100,000 a year of the cover that closes a servo's gear chamber and carries its mounting points. Heights are from the base, y from the output axis; all in mm.

- Case below: joint at 22.2, outline 20x40.8 centred on y −10.4; its spigot, 18x38.8, rises to 22.9, with its corners cut out to radius 2 round the screws, for the cover's bosses.
- Four thread-forming screws, 2 mm, on 15.6x36.4, reaching 29.8.
- Rubber grommets, neck 4.4, groove 2.5 from height 27, on 10x49, pushed in from the ends.
- Output gear: radius 8.72 up to 32.45.
- Third gear, y −11: radius 7.32 up to 35.9; hold its hub down at 34.3. Second gear, y −20: hold it down at 36.1.
- Pins, 1.5 mm, end at 37.3 (y −11) and 37.6 (y −20).
- Bushing 10x2, top at 38.3; 6 mm shaft.
- Stop the output's lug (2.8 wide, radius 7.4, up to 35.75) 100 degrees either side of +y, against 116 N.
- Horn starts at 39.6.

Width decides the wall. Beside the output gear it is about 1 mm thick, which leaves 0.24 mm to the teeth; a 1.2 mm wall would leave only 0.03 mm, which moulding scatter would take up.

I mould it in ABS and part the tool under the flanges, with 0.5 degrees of draft both ways. The flanges are 2.5 mm thick to fill the grommets' groove. Their holes open to the ends through 2.8 mm slots, so the grommets push in.

The roof follows the gears in steps. Bosses hang from it, with blind sockets for both pins, and their ends hold the gears down. A turret round the output takes the bushing against a shoulder, and ends 0.4 mm below the horn.

Each stop is buttressed along the wall, because 116 N would bend a bare rib. The corner bosses have 1.6 mm pilot holes, in which the screws engage for about 7 mm.

CAD program (CadQuery, mm):

```python
"""Top cover."""

import math
import cadquery as cq

CASE_W, CASE_L, CASE_R = 20, 40.8, 1.2  # at the top joint
CASE_BACK = 10  # output axis to the lead end
CASE_Y = CASE_BACK - CASE_L / 2
WALL, DRAFT = 1.2, 0.5
UPPER_JOINT_Z = 22.2
SCREW_PITCH = (15.6, 36.4)  # the bosses clear the output gear by 0.35
SCREW_D = 2
SCREW_PILOT = 1.6
CORNERS = [(i * SCREW_PITCH[0] / 2, CASE_Y + j * SCREW_PITCH[1] / 2) for i in (-1, 1) for j in (-1, 1)]
LEAD_IN = 0.3
COVER_WALL = 0.95  # leaves the output gear its room
FLANGE_W, FLANGE_L, FLANGE_T, FLANGE_Z = 18.6, 53.6, 2.5, 27
MOUNT_PITCH, MOUNT_D, MOUNT_SLOT = (10, 49), 4.4, 2.8  # standard servo mounting face
MOUNTS = [(i * MOUNT_PITCH[0] / 2, CASE_Y + j * MOUNT_PITCH[1] / 2) for i in (-1, 1) for j in (-1, 1)]
SHELF_Z, HUMP_Z, PAD_Z, BULGE_Z = 35.5, 37.4, 38.3, 37
HUMP_W, PAD_FRONT, PAD_BACK = 18, -24.5, -12.2
BULGE_Y, BULGE_R, PIN_CAP_R = -21.2, 5.6, 2.2
TURRET_D, TURRET_Z, TURRET_HOLE = 12.8, 39.2, 6.5  # under the horn
ROOF = 1.1
STOP_ANGLE, STOP_T, STOP_L, STOP_R, STOP_Z = 100, 1.3, 4.6, 5.3, 32.9
STAGES = [(0.3, 9, 53, 20, 0.4, 0.07),
          (0.3, 11, 49, 20, 0.4, 0.07), (0.4, 10, 35, 25, 0.2, 0.055), (0.55, 10, 30, 25, 0.15, 0.05)]
CENTRES = [module * (pinion + wheel) / 2 for module, pinion, wheel, *_ in STAGES]
LONG_PIN_Y = -CENTRES[3]
SHORT_PIN_Y = LONG_PIN_Y - CENTRES[2]
PIN_D, LONG_PIN_L, SHORT_PIN_L = 1.5, 16, 11  # hardened, since stall bends the long one with up to 600 MPa
LONG_PIN_Z, SHORT_PIN_Z = 21.3, 26.6  # each pin is a push fit in two blind sockets, which bear under 20 MPa at stall
PIN_LEAD_IN = 0.15
THRUST_R = 1.4
FILM, END_PLAY = 0.05, 0.2  # grease under each gear, and room above it
PASSING = 0.45  # between gears that pass over each other; 0.15 is left when all end play is taken up
FIRST_Z = 23.2
FIRST_FACE = 1.2
SECOND_Z, SECOND_FACE = FIRST_Z + FIRST_FACE + FILM + PASSING, 1.8
THIRD_Z = SECOND_Z + SECOND_FACE + PASSING
THIRD_FACE = 3
THIRD_WEB = 1.2
LAST_FACE = 5.3  # width of the last mesh
THIRD_PINION = LAST_FACE + PASSING
THIRD_HUB_H = THIRD_PINION + THIRD_WEB
SECOND_HUB_H = THIRD_Z + LAST_FACE - SECOND_Z
SECOND_H = SECOND_HUB_H + PASSING + THIRD_FACE
BUSH_Z = 36.3
BUSH_D = 10
BUSH_H = 2
LUG_W = 2.8


def spread(height, angle=DRAFT):
    """How far a drafted wall moves over a height."""
    return height * math.tan(math.radians(angle))


def level(z, y=0):
    """A horizontal workplane with its origin on the centre line."""
    return cq.Workplane("XY", origin=(0, y, z))


def rounded_rect(width, length, radius):
    return cq.Sketch().rect(width, length).vertices().fillet(radius)


def case_outline(z, grow=0.0):
    """The case's outline at a height, grown all round."""
    return level(z, CASE_Y).placeSketch(
        rounded_rect(CASE_W + 2 * grow, CASE_L + 2 * grow, max(CASE_R + grow, 0.4))
    )


def corner_columns(radius, root_z, end_z):
    """Four drafted round bosses, each run out into its corner of the case, with that radius at their root."""
    centres = [(x + math.copysign(radius, x), y + math.copysign(radius, y - CASE_Y)) for x, y in CORNERS]
    bosses = cq.Sketch().push(centres).rect(4 * radius, 4 * radius).reset().vertices().fillet(radius)
    return level(root_z).placeSketch(bosses).extrude(end_z - root_z, taper=DRAFT)


def hump_outline(z, inset=0.0):
    """The raised gear housing: round about the output, square under the label."""
    radius = HUMP_W / 2 - inset
    front = PAD_FRONT + inset
    corner = max(1 - inset, 0.5)
    return (
        level(z)
        .moveTo(-radius, 0)
        .lineTo(-radius, front + corner)
        .tangentArcPoint((corner, -corner))
        .lineTo(radius - corner, front)
        .tangentArcPoint((corner, corner))
        .lineTo(radius, 0)
        .threePointArc((0, radius), (-radius, 0))
        .close()
    )


ceiling, hump_ceiling = SHELF_Z - WALL, HUMP_Z - ROOF

# Body, drafted both ways from the flanges
cover = (
    case_outline(FLANGE_Z)
    .extrude(UPPER_JOINT_Z - FLANGE_Z, taper=DRAFT)
    .union(case_outline(FLANGE_Z).extrude(SHELF_Z - FLANGE_Z, taper=DRAFT))
    .faces(">Z").edges().fillet(0.5)
)

# Mounting flanges with four open holes
flanges = (
    level(FLANGE_Z, CASE_Y)
    .placeSketch(rounded_rect(FLANGE_W, FLANGE_L, CASE_R))
    .extrude(FLANGE_T, taper=1)
    .faces(">Z").edges().fillet(0.3)
    .cut(level(FLANGE_Z).pushPoints(MOUNTS).circle(MOUNT_D / 2).extrude(FLANGE_T))
    .cut(
        level(FLANGE_Z)
        .pushPoints([(x, y + math.copysign(MOUNT_D / 2, y)) for x, y in MOUNTS])
        .rect(MOUNT_SLOT, MOUNT_D)
        .extrude(FLANGE_T)
    )
)
cover = cover.union(flanges)

# Gear housing, stepped down behind the label pad
hump = (
    hump_outline(SHELF_Z)
    .extrude(PAD_Z - SHELF_Z, taper=2)
    .cut(level(HUMP_Z, PAD_BACK).box(CASE_W, CASE_L, PAD_Z - HUMP_Z, centered=(True, False, False)))
    .faces(">Z").edges().fillet(0.3)
)
cover = cover.union(hump)

# Bulge over the second gear, cap over the long pin, turret round the output
for y, radius, top in ((BULGE_Y, BULGE_R, BULGE_Z), (LONG_PIN_Y, PIN_CAP_R, PAD_Z), (0, TURRET_D / 2, TURRET_Z)):
    boss = level(SHELF_Z, y).circle(radius).extrude(top - SHELF_Z, taper=2).faces(">Z").edges().fillet(0.25)
    cover = cover.union(boss)

# Gear chamber
chamber = (
    case_outline(UPPER_JOINT_Z, -COVER_WALL)
    .extrude(ceiling - UPPER_JOINT_Z, taper=DRAFT)
    .cut(corner_columns(SCREW_D, ceiling, UPPER_JOINT_Z))
)
cover = (
    cover.cut(chamber)
    .cut(hump_outline(ceiling, ROOF).extrude(hump_ceiling - ceiling, taper=1))
    .cut(
        level(hump_ceiling, (PAD_FRONT + PAD_BACK) / 2)
        .placeSketch(rounded_rect(HUMP_W - 3 * ROOF, PAD_BACK - PAD_FRONT - 3 * ROOF, 0.5))
        .extrude(PAD_Z - WALL - hump_ceiling)
    )
    .cut(level(ceiling, BULGE_Y).circle(BULGE_R - ROOF).extrude(BULGE_Z - ROOF - ceiling))
)

# Bushing seat and shaft opening
seat, seat_top = BUSH_D / 2, BUSH_Z + BUSH_H
cover = cover.cut(
    cq.Workplane("XZ")
    .polyline([(0, hump_ceiling), (seat + LEAD_IN, hump_ceiling), (seat, hump_ceiling + LEAD_IN), (seat, seat_top),
               (TURRET_HOLE / 2, seat_top), (TURRET_HOLE / 2, TURRET_Z), (0, TURRET_Z)])
    .close()
    .revolve(360, (0, 0), (0, 1))
)

# Sockets for both pins; the long pin's boss reaches down into the third wheel. Their ends hold the gears down
cover = cover.union(level(hump_ceiling, SHORT_PIN_Y).circle(PIN_CAP_R).extrude(PAD_Z - WALL - hump_ceiling))
for y, radius, z, pin_top in ((LONG_PIN_Y, PIN_CAP_R, THIRD_Z + THIRD_HUB_H + END_PLAY, LONG_PIN_Z + LONG_PIN_L),
                              (SHORT_PIN_Y, THRUST_R, SECOND_Z + SECOND_H + END_PLAY, SHORT_PIN_Z + SHORT_PIN_L)):
    end = cq.Vector(0, y, z)
    cover = (
        cover.union(cq.Solid.makeCone(radius - spread(pin_top - z), radius, pin_top - z, end))
        .cut(level(z, y).circle(PIN_D / 2).extrude(pin_top + END_PLAY - z))
        .cut(cq.Solid.makeCone(PIN_D / 2 + 2 * PIN_LEAD_IN, PIN_D / 2, PIN_LEAD_IN, end))
    )

# Two stops for the output gear's lug, each buttressed along the wall to take the stalled motor's 116 N
face = cq.Location((0, 0, 0), (0, 0, 1), 90 - STOP_ANGLE) * cq.Location((0, -LUG_W / 2, 0))
wall = HUMP_W / 2 - ROOF + 0.55
heel, toe, root = ((face * cq.Location((u, v, 0))).toTuple()[0][:2]
                   for u, v in ((STOP_R, -STOP_T), (STOP_R, 0), (wall, 0)))
stops = (
    level(hump_ceiling)
    .polyline([toe, heel, (root[0] - 0.6, root[1] - STOP_L), (root[0], root[1] - STOP_L), root])
    .close()
    .extrude(STOP_Z - hump_ceiling, taper=DRAFT)
    .mirror("YZ", union=True)
)
cover = cover.union(stops)

# Pilot holes for the case screws
depth = ceiling - UPPER_JOINT_Z - 0.6
for x, y in CORNERS:
    mouth = cq.Vector(x, y, UPPER_JOINT_Z)
    cover = cover.cut(
        cq.Solid.makeCone(SCREW_PILOT / 2 + spread(depth / 3), SCREW_PILOT / 2 - spread(2 * depth / 3), depth, mouth)
    ).cut(cq.Solid.makeCone(SCREW_D / 2 + 0.1, SCREW_PILOT / 2, 0.4, mouth))

result = cover
```
